- A short pivot in a robot's elbow. It centres the forearm on the reducer, supports it on the other side, and shows its angle to a sensor.
- Datum: the elbow's middle plane; plus is toward the reducer.
- Reducer output: face at +7 mm, with a 20 mm pilot bore 4 mm deep.
- The forearm's cheek is bolted to that face. It fills −5 to +7 mm and has a 15 mm bore, in which this part must sit tight.
- Support bearing: 12 mm bore, 24 mm outside, from −31 to −25 mm. Its inner ring needs a stop at −25.
- The sensor's face is at −35 mm. It reads a 6 × 3 mm magnet that turns with the forearm, about 1 mm away.
- Load: up to 200 N sideways at the bearing; 150° of swing at 20° a second.
- Sand near the bearing.
- One a year.

Three jobs share one axis, so the stub is turned in one piece, 44 mm long. I choose 303 stainless: it resists rust, bears a press fit, and hardly disturbs the magnet's field, as plain steel would.

The head, 19.98 mm across and 3 mm long, enters the reducer's pilot and centres the forearm. Its back rests on the cheek, so the stub cannot be pressed in too far. Behind it an 11 mm length of 15.03 mm diameter is pressed into the 15 mm bore, with a 1 mm taper to lead it in.

From there a 14.5 mm neck runs to −25 mm, where it steps down to the 12 mm journal. The step is the bearing's stop. At the cheek, 200 N × 23 mm = 4.6 N m bends the neck with only 15 MPa.

The journal runs on past the bearing to −34 mm. The magnet is glued into a pocket in its end, 3 mm deep, which leaves 1 mm to the sensor.

The model, in OpenSCAD:

```openscad
// Elbow stub.
// Its head centres the forearm on the reducer; its other end carries the encoder's magnet

$fn = 96;

K5 = 0.008;
BOX = 50;
WAVE_OUT_PILOT = 20;
WAVE_PLATE_T = 8;
WAVE_Z = BOX / 2 + WAVE_PLATE_T;  // the reducer's flange, from the elbow's middle plane
WAVE_OUT_Z = WAVE_Z - 26;
CHEEK_TO = 5;
CHEEK_BORE = 15;

stub_z = -34;
end_r = (12 + K5) / 2;
end_chamfer = 0.3;
shaft_r = 14.5 / 2;
seat_r = (CHEEK_BORE + 0.03) / 2;
head_r = (WAVE_OUT_PILOT - 0.02) / 2;
head_t = 3;
head_chamfer = 0.5;
magnet_d = 6.1;
magnet_t = 3;
eps = 0.01;

// A turned outline as points (radius, z).
ELBOW_STUB = [
    [0, stub_z],
    [end_r - end_chamfer, stub_z],
    [end_r, stub_z + end_chamfer],
    [end_r, -BOX / 2],
    [shaft_r, -BOX / 2],
    [shaft_r, -CHEEK_TO],
    [seat_r, 1 - CHEEK_TO],
    [seat_r, WAVE_OUT_Z],
    [head_r, WAVE_OUT_Z],
    [head_r, WAVE_OUT_Z + head_t - head_chamfer],
    [head_r - head_chamfer, WAVE_OUT_Z + head_t],
    [0, WAVE_OUT_Z + head_t]
];

module magnet_pocket() {
    translate([0, 0, -eps])
        cylinder(d = magnet_d, h = magnet_t + eps);
}

module elbow_stub() {
    difference() {
        rotate_extrude() polygon(ELBOW_STUB);
        translate([0, 0, stub_z]) magnet_pocket();
    }
}

elbow_stub();
```
